Design the sheet from which a servo motor's 140 mm stator stack is built.

- Rotor: 8 poles, 100.8 mm over its banding, at least 0.5 mm of running gap. It gives 0.8 T under the magnets and 3.4 mWb a pole.
- Field frequency: up to 167 Hz.
- Winding: 36 coils in two layers. Each slot holds 48 wires of 1.0 mm, with 0.25 mm insulation round them.
- Frame: an aluminium bore of 160 mm must grip the stack by friction alone, up to 130 °C.
- Sheets must line up with one another, and the finished stack must be clocked in a fixture.
- Volume: 3,000 motors a year, 840,000 sheets.

At 840,000 a year a progressive die is the obvious tool. M400-50A in 0.5 mm keeps iron loss down at 167 Hz.

The bore is 102 mm, for a gap of 0.6 mm. The 36 teeth have parallel flanks 4.7 mm wide. With a tooth pitch of 8.9 mm they carry 0.8 × 8.9/4.7 = 1.5 T. Slots widen outward to a round bottom at 71 mm radius and offer about 107 mm² for 38 mm² of copper plus insulation. Behind them the 9.1 mm of iron left after turning carries half a pole's flux at about 1.3 T. The mouth is 2.6 mm, so wires pass in a few at a time.

The finished stack is 160.25 mm across, for a shrink fit of 0.25 mm. To grip up to 130 °C it must be h6, within 0.025 mm, and sheets stamped to size would miss that: blanking holds about 0.1 mm on this diameter. The loosest fit would then be 0.25 − 0.025 − 0.1 = 0.125 mm, which aluminium outgrows by 0.125/(160 × 11.5 × 10⁻⁶) = 68 °C of warming, so near 90 °C. So the sheet is stamped with 0.2 mm of stock on the radius, at 160.65 mm, which leaves at least 0.15 mm to turn off. The stack is clamped, joined by a low seam of weld along each notch's floor so that it stays true when unclamped, and turned to 160.25 h6 before it is wound. The loosest fit is then 0.25 − 0.025 − 0.025 = 0.2 mm, good for 109 °C of warming, so to about 130 °C. Four notches, 6 mm wide and 2.3 mm deep (2.1 mm after turning), align the sheets. They lie behind teeth, where they come least close to the slots.

The model, in CadQuery:

```python
"""Stator lamination."""

from math import cos, radians, sin, tan
import cadquery as cq

SLOTS = 36
SHEET = 0.5
STATOR_D, STATOR_BORE = 160, 102
STATOR_GRIP = 0.25  # a shrink fit in aluminium, H6 and h6: the loosest lasts to 130 C
TOOTH_W, SLOT_MOUTH, SLOT_TOP, SLOT_BOTTOM = 4.7, 2.6, 52.3, 71
STACK_NOTCHES, STACK_NOTCH = 4, (6, 2)  # they align the sheets, and clock the stack in its fixture
FIRST_SLOT = 180 / SLOTS
HALF_SLOT = radians(180 / SLOTS)
SLOT_CENTRE = (SLOT_BOTTOM + TOOTH_W / 2) / (1 + sin(HALF_SLOT))
SLOT_R = SLOT_BOTTOM - SLOT_CENTRE


def slot_half_width(radius):
    """The teeth have parallel flanks, so a slot widens outward."""
    return radius * tan(HALF_SLOT) - (TOOTH_W / 2) / cos(HALF_SLOT)


def slot_punch():
    """A slot along +x, from inside the bore to its round bottom."""
    x, y = SLOT_CENTRE - SLOT_R * sin(HALF_SLOT), SLOT_R * cos(HALF_SLOT)
    half = slot_half_width(SLOT_TOP)
    mouth = SLOT_MOUTH / 2
    inside = STATOR_BORE / 2 - 1
    return (
        cq.Workplane("XY")
        .moveTo(x, y)
        .lineTo(SLOT_TOP, half)
        .lineTo(SLOT_TOP, mouth)
        .lineTo(inside, mouth)
        .lineTo(inside, -mouth)
        .lineTo(SLOT_TOP, -mouth)
        .lineTo(SLOT_TOP, -half)
        .lineTo(x, -y)
        .threePointArc((SLOT_BOTTOM, 0), (x, y))
        .close()
        .extrude(SHEET)
    )


stock = 0.2  # on the radius, for turning the stack; 0 draws the sheet as finished

punch = slot_punch().val()
slots = (
    cq.Workplane("XY")
    .polarArray(0, FIRST_SLOT, 360, SLOTS)
    .eachpoint(lambda loc: punch.moved(loc))
)
notches = (
    cq.Workplane("XY")
    .polarArray(STATOR_D / 2, 0, 360, STACK_NOTCHES)
    .rect(2 * STACK_NOTCH[1], STACK_NOTCH[0])
    .extrude(SHEET)
)

lamination = (
    cq.Workplane("XY")
    .circle((STATOR_D + STATOR_GRIP) / 2 + stock)
    .circle(STATOR_BORE / 2)
    .extrude(SHEET)
    .cut(slots)
    .cut(notches)
)

result = lamination
```
